Two shafts meet end to end inside a bored block, and one must turn the other. One belongs to a gearmotor, the other to a worm that has its own thrust bearings.

Datum: the motor's mounting face, measuring toward the worm. The motor's shaft is 6 mm and the worm's 5.96; each has a flat that lies 2.5 mm from its axis. The motor's shaft ends at 12.5 mm and its flat begins at 1.5. The worm's shaft begins at 13.5 mm, with a 0.5 mm chamfer, and its flat ends at 24.5. Round them the block is bored to 14 mm for 26 mm; the same bore centres the motor.

Torque is up to 2.1 N m, both ways, with frequent reversals. The motor goes in last and blind, so nothing can be tightened afterwards. The worm must be free to take its own end position. The place is closed and greasy. Twenty a year.

Nothing can be tightened in there, so the shape has to carry the torque: a plain sleeve with a D-shaped hole that the motor's shaft simply slides into.

It is 22 mm long. The flats leave 23 mm between their run-outs, so the sleeve floats 1 mm in all and can't creep off either shaft; each stays at least 10 mm deep. It passes no thrust to the worm.

At 2.1 N m, with the load rising toward the flat's edge, the peak pressure is about 2,100 x 3 / (9.2 x 1.62²) = 260 MPa, on the worm's slightly thinner shaft, whose chamfer takes 0.5 mm off the 10, and the sleeve's own another 0.3. C45 bears that under reversals; aluminium would soon loosen. The hole is 0.02 mm over the motor's shaft and 0.06 over the worm's, to keep the backlash small.

A shaft that comes in blind with 0.02 mm of play can catch on a sharp mouth, so both of the hole's mouths have a 0.3 mm chamfer. It follows the D: on the flat side the end face then begins 2.81 mm from the axis, and still meets the flats' run-outs, by 0.19 mm on the motor's shaft and 0.17 on the worm's. A round countersink would be wider than the shafts there, and let the sleeve slide further.

The outside is 12 mm, which leaves 3 mm of wall and 1 mm of air all round in the bore. I turn it from bar, drill it, broach the D, chamfer its mouths with a small cutter that follows the D, and blacken it against rust.

The model, in build123d:

```python
"""Coupling sleeve. Its motor end lies on z = 0, and z points to the worm; in place, that end floats between 1.5 and 2.5 mm from the motor's face."""

from build123d import *

LEAD_IN, D_PLAY = 0.5, 0.02  # the chamfer of the outer corners; the broached D over the motor's shaft
SLEEVE_D = 12
SLEEVE_L = 22
D_SHAFT, D_FLAT = 6, 0.5  # the motor's shaft, and the depth of its flat
MOUTH = 0.3  # the chamfer of the hole's mouths; less than the flat's depth, so that the flats' run-outs still stop the sleeve
UP = (0, 0, 1)


def outline(corners):
    """A polygon; a corner's third number rounds it."""
    with BuildSketch() as sketch:
        Polygon(*[corner[:2] for corner in corners], align=None)
        for corner in corners:
            if len(corner) > 2:
                fillet(sketch.vertices().sort_by_distance(corner[:2])[0], corner[2])
    return sketch.sketch


def section(corners):
    """The half section (radius, z) of a round piece, ready to revolve about z."""
    return Plane.XZ * outline(corners)


def stepped(start, steps, edge=LEAD_IN):
    """The outside (radius, z) of a shaft from (diameter, end) steps, each outer corner chamfered unless a third number says otherwise."""
    points, sizes = [], [0, *[step[0] for step in steps], 0]
    for k, (d, end, *own) in enumerate(steps):
        low, high = [min(own[0] if own else edge, max(d - other, 0) / 4 if d - other > 0.5 else 0) for other in (sizes[k], sizes[k + 2])]
        points += [(d / 2 - low, start), (d / 2, start + low), (d / 2, end - high), (d / 2 - high, end)]
        start = end
    return list(dict.fromkeys(points))


def shaft(start, steps, edge=LEAD_IN):
    return [(0, start), *stepped(start, steps, edge), (0, steps[-1][1])]


def d_section(diameter, flat):
    """A round with a flat on its +x side."""
    with BuildSketch() as sketch:
        Circle(diameter / 2)
        with Locations((diameter - flat, 0)):
            Rectangle(diameter, diameter, mode=Mode.SUBTRACT)
    return sketch.sketch


outside = SLEEVE_D
length = SLEEVE_L

with BuildPart() as sleeve:
    revolve(section(shaft(0, [(outside, length)])), Axis.Z)
    extrude(d_section(D_SHAFT + D_PLAY, D_FLAT), length, dir=UP, mode=Mode.SUBTRACT)
    chamfer([edge for end in sleeve.faces().filter_by(Axis.Z) for wire in end.inner_wires() for edge in wire.edges()], MOUTH)  # follows the D

result = sleeve.part
```
